A robot's elbow carries a free-turning crank that passes the levelling motion from one rod to the next. Datum: elbow axis and the crank's mid-plane; x to the rear, z up, y outward.

- Turns on a fixed shaft in two taper roller bearings, 25 × 47 × 15, lying at y = −15 to 0 and 6 to 21. A 30 × 47 × 7 seal sits inboard, and a cap closes the outer end.
- Rod pins, 15 mm, gripped over 22 mm: rear (230, 89), rod outside; front (−174, 166), rod inside. Rod eyes begin 13 mm from the mid-plane.
- Rod loads: 3.6 kN front; 6.7 kN rear in a crash.
- It also stops the forearm's buffer, 50 mm across, at y = −72 to −12. The buffer's centre must halt at (−69, 92) rising and (−32, −111) falling, with 9 kN.
- More than 80 mm from the axis, stay outside y = −29. The arm's rim, 62 to 80 mm from the axis, reaches out to y = −22; the hub dips into the recess within it.
- 300 a year.

Three pivots and two stops, all in nearly one plane, make a flat frame. A sand casting in ductile iron gives it in one piece and takes the stops' blows.

The frame is a triangle, 18 mm thick, with bars 20 mm deep and a 24 mm bar between the two rod pins. A strut from hub to top bar carries the rising stop's lug. A tail below the hub carries the falling one. Both lugs are 32 mm round and reach in to y = −27, so they overlap the buffer by 15 mm and clear the arm by 2 mm.

The tail is a cantilever. At the hub's edge, 78 mm from the 9 kN, it is about 47 × 18 mm: 700 N m / 6,600 mm³ gives about 105 MPa in bending. The buffer meets the lug 19.5 mm off the tail's mid-plane, so the blow twists the tail too: 176 N m, or about 45 MPa of shear. Together they come to about 130 MPa, and common ductile iron yields at 250 MPa or more.

The hub is 74 mm across and 48 mm wide. It is bored 47 mm from both sides to a 6 mm shoulder that parts the bearings. Six M5 threads on a 60 mm circle hold the cap. The eyes are faced to 22 mm and reamed to 15 mm. Small lugs on the bars hold the casting for machining and are sawn off.

CAD program (CadQuery, mm):

```python
"""Crank."""

import math
import cadquery as cq

REAR_ARM = (230, 89)  # x, z from the elbow axis to the rear pin
FRONT_ARM = (-174, 166)  # x, z from the elbow axis to the front pin
DRAFT = 1.5  # degrees
STOCK = 3  # on cast faces that are machined
BLEND = 2.5  # in cast corners; twice as much at heavy ones
LEAD = 0.8  # lead-in chamfer
PRESS = 0.02  # on the diameter of a pressed seat
LUG_NECK, LUG_ROOT = (6, 5), 0.4  # clamping lugs on the partings of crank and rods: width and thickness of the neck, and what stays of it
POINT = 140  # drills' point angle
PITCH = {5: 0.8}
CORE = {5: 4.2}
TAPER_BEARING = (25, 47, 15)  # 32005
FORE_STOP = (115, 153)
STOP_SLEEVE = (29.6, 50, 60)
RISE_STOP = 26
FALL_STOP = -101
CRANK_LUG_D, CRANK_LUG_HIGH, CRANK_TAIL = 32, 27, 50  # the tail's width at the hub
NOSE_BORE = 41
EYE_D, EYE_THICK, PIN_D = 50, 22, 15
CRANK_THICK, CRANK_BAR, CRANK_TOP_BAR = 18, 20, 24
CRANK_HUB_D = 74
CRANK_HUB_HALF = 24
CRANK_SHOULDER = (0, 6)
CRANK_CAP_PCD = 60
SLOPE = math.tan(math.radians(DRAFT))


def polar(radius, angle, x=0, y=0):
    return x + radius * math.cos(math.radians(angle)), y + radius * math.sin(math.radians(angle))


def turned(profile, x=0, z=0):
    """A solid of revolution across the arm, from points (diameter, y)."""
    return (
        cq.Workplane("XY", origin=(x, 0, z))
        .polyline([(d / 2, y) for d, y in profile])
        .close()
        .revolve(360, (0, 0, 0), (0, 1, 0))
    )


def drafted(sketch, taper=DRAFT):
    """An outline on the parting plane, drawn out to both sides with draft."""
    return cq.Workplane("XZ").placeSketch(sketch).extrude(CRANK_THICK / 2, taper=taper).mirror("XZ", union=True)


def boss(d, half, x=0, z=0):
    """A cast round boss across the arm, widest at the parting."""
    end = d - 2 * SLOPE * half
    return turned([(0, -half), (end, -half), (d, 0), (end, half), (0, half)], x, z)


def around(d, x=0, z=0):
    """Picks the edges where the flank of a round boss meets the arms."""

    def picks(edge):
        points = [edge.positionAt(t) for t in (0, 0.5, 1)]
        on_flank = all(abs(math.hypot(p.x - x, p.z - z) + SLOPE * abs(p.y) - d / 2) < 0.01 for p in points)
        return on_flank and 0.01 < max(abs(p.y) for p in points) < CRANK_THICK / 2 + 0.01

    return picks


def diagonal(along, across, corner):
    return polar(across, corner + 90, *polar(along, corner))


CUP_SEAT = TAPER_BEARING[1] - PRESS
RISE_LUG, FALL_LUG = [
    diagonal(FORE_STOP[0], hand * (STOP_SLEEVE[1] + CRANK_LUG_D) / 2, FORE_STOP[1] - stop)
    for hand, stop in ((-1, RISE_STOP), (1, FALL_STOP))
]


def beside(start, end, share, width):
    """A place on the right-hand edge of a bar, and the way out from it."""
    angle = math.degrees(math.atan2(end[1] - start[1], end[0] - start[0])) - 90
    return (*polar(width / 2, angle, *[a + share * (b - a) for a, b in zip(start, end)]), angle)


CRANK_LUGS = [
    beside((0, 0), REAR_ARM, 0.7, CRANK_BAR),
    beside(FRONT_ARM, (0, 0), 0.3, CRANK_BAR),
    *[beside(REAR_ARM, FRONT_ARM, share, CRANK_TOP_BAR) for share in (0.2, 0.8)],
]


def inset(corners, widths, radius):
    """A rounded polygon whose sides are moved inward by widths (outward if negative); corners run anticlockwise."""
    lines = []
    for a, b, width in zip(corners, corners[1:] + corners[:1], widths):
        way = (cq.Vector(*b) - cq.Vector(*a)).normalized()
        lines.append((cq.Vector(*a) + cq.Vector(-way.y, way.x) * width, way))
    meets = [p + u * ((q - p).cross(v).z / u.cross(v).z) for (p, u), (q, v) in zip(lines[-1:] + lines, lines)]
    points = [(p.x, p.y) for p in meets]
    return cq.Sketch().polygon(points + points[:1]).vertices().fillet(radius)


def crank_outside():
    hub, half = (0, 0), CRANK_BAR / 2
    strut = tuple(a + 0.33 * (b - a) for a, b in zip(FRONT_ARM, REAR_ARM))  # it carries the upper lug

    crank = (
        drafted(inset([hub, REAR_ARM, FRONT_ARM], (-half, -CRANK_TOP_BAR / 2, -half), half))
        .cut(drafted(inset([hub, REAR_ARM, strut], (half, CRANK_TOP_BAR / 2, half), 6), -DRAFT))
        .cut(drafted(inset([hub, strut, FRONT_ARM], (half, CRANK_TOP_BAR / 2, half), 6), -DRAFT))
        .faces("<Y or >Y")
        .edges()
        .fillet(3)
    )

    crank = crank.union(boss(CRANK_HUB_D, CRANK_HUB_HALF + STOCK))
    crank = crank.edges().filter(around(CRANK_HUB_D)).fillet(2 * BLEND)

    # the tail, drawn along x and turned down to its lug
    down = math.degrees(math.atan2(FALL_LUG[1], FALL_LUG[0]))
    end, tip = math.hypot(*FALL_LUG) + CRANK_LUG_D / 2 + 3, CRANK_LUG_D / 2 + 2
    root = (10, -CRANK_TAIL / 2)
    outline = (
        cq.Sketch()
        .polygon([root, (end, -tip), (end, tip), (10, CRANK_TAIL / 2), root])
        .vertices(">X")
        .fillet(tip - 1)
    )
    tail = drafted(outline).faces("<Y or >Y").edges().fillet(2).rotate((0, 0, 0), (0, 1, 0), -down)
    crank = crank.union(tail)
    below = cq.selectors.BoxSelector((-50, -50, -50), (50, 50, -20))
    crank = crank.edges(below).filter(around(CRANK_HUB_D)).fillet(BLEND)

    for x, z in (FRONT_ARM, REAR_ARM):
        crank = crank.union(boss(EYE_D - 4, EYE_THICK / 2 + 2, x, z))
        crank = crank.edges().filter(around(EYE_D - 4, x, z)).fillet(BLEND)

    lug_end = CRANK_LUG_D - 2 * SLOPE * CRANK_LUG_HIGH
    for x, z in (RISE_LUG, FALL_LUG):
        lug = turned([(0, -CRANK_LUG_HIGH), (lug_end, -CRANK_LUG_HIGH), (CRANK_LUG_D, 0), (0, 0)], x, z)
        crank = crank.union(lug.faces("<Y").edges().fillet(2))
    return crank


def lug_root():
    """What stays where a lug is sawn off"""
    wide, thick = LUG_NECK[0] / 2, LUG_NECK[1] / 2
    narrow = wide - SLOPE * thick
    return (
        cq.Workplane("YZ", origin=(-3, 0, 0))
        .polyline([(0, -wide), (thick, -narrow), (thick, narrow), (0, wide), (-thick, narrow), (-thick, -narrow)])
        .close()
        .extrude(3 + LUG_ROOT)
    )


def make_crank():
    crank = crank_outside()
    for x, z, angle in CRANK_LUGS:
        crank = crank.union(lug_root().rotate((0, 0, 0), (0, 1, 0), -angle).translate((x, 0, z)))

    # machined ends of the eyes and the hub
    for hand in (-1, 1):
        crank = crank.cut(
            cq.Workplane("XZ", origin=(0, hand * EYE_THICK / 2, 0))
            .pushPoints([FRONT_ARM, REAR_ARM])
            .circle(EYE_D / 2)
            .extrude(-hand * STOCK)
        )
        crank = crank.cut(
            cq.Workplane("XZ", origin=(0, hand * CRANK_HUB_HALF, 0))
            .circle(CRANK_HUB_D / 2 + 1)
            .extrude(-hand * 2 * STOCK)
        )

    # pins
    near, lead = -EYE_THICK / 2, 0.4
    for x, z in (FRONT_ARM, REAR_ARM):
        crank = crank.cut(
            turned(
                [(0, near), (PIN_D + 2 * lead, near), (PIN_D, near + lead), (PIN_D, EYE_THICK / 2 + 1), (0, EYE_THICK / 2 + 1)],
                x,
                z,
            )
        )

    # near bearing, bore and far bearing
    crank = crank.cut(
        turned(
            [
                (0, -CRANK_HUB_HALF),
                (CUP_SEAT + 2 * LEAD, -CRANK_HUB_HALF),
                (CUP_SEAT, -CRANK_HUB_HALF + LEAD),
                (CUP_SEAT, CRANK_SHOULDER[0]),
                (NOSE_BORE, CRANK_SHOULDER[0]),
                (NOSE_BORE, CRANK_SHOULDER[1]),
                (CUP_SEAT, CRANK_SHOULDER[1]),
                (CUP_SEAT, CRANK_HUB_HALF - LEAD),
                (CUP_SEAT + 2 * LEAD, CRANK_HUB_HALF),
                (0, CRANK_HUB_HALF),
            ]
        )
    )

    # cap screws
    d, depth = 5, 11
    floor, deep = CRANK_HUB_HALF - depth, CRANK_HUB_HALF - depth - 2 * PITCH[d]
    point = deep - CORE[d] / 2 / math.tan(math.radians(POINT / 2))
    for k in range(6):
        screw = turned(
            [(0, CRANK_HUB_HALF), (d, CRANK_HUB_HALF), (d, floor), (CORE[d], floor), (CORE[d], deep), (0, point)],
            *polar(CRANK_CAP_PCD / 2, 60 * k),
        )
        crank = crank.cut(screw)
    return crank


result = make_crank()
```
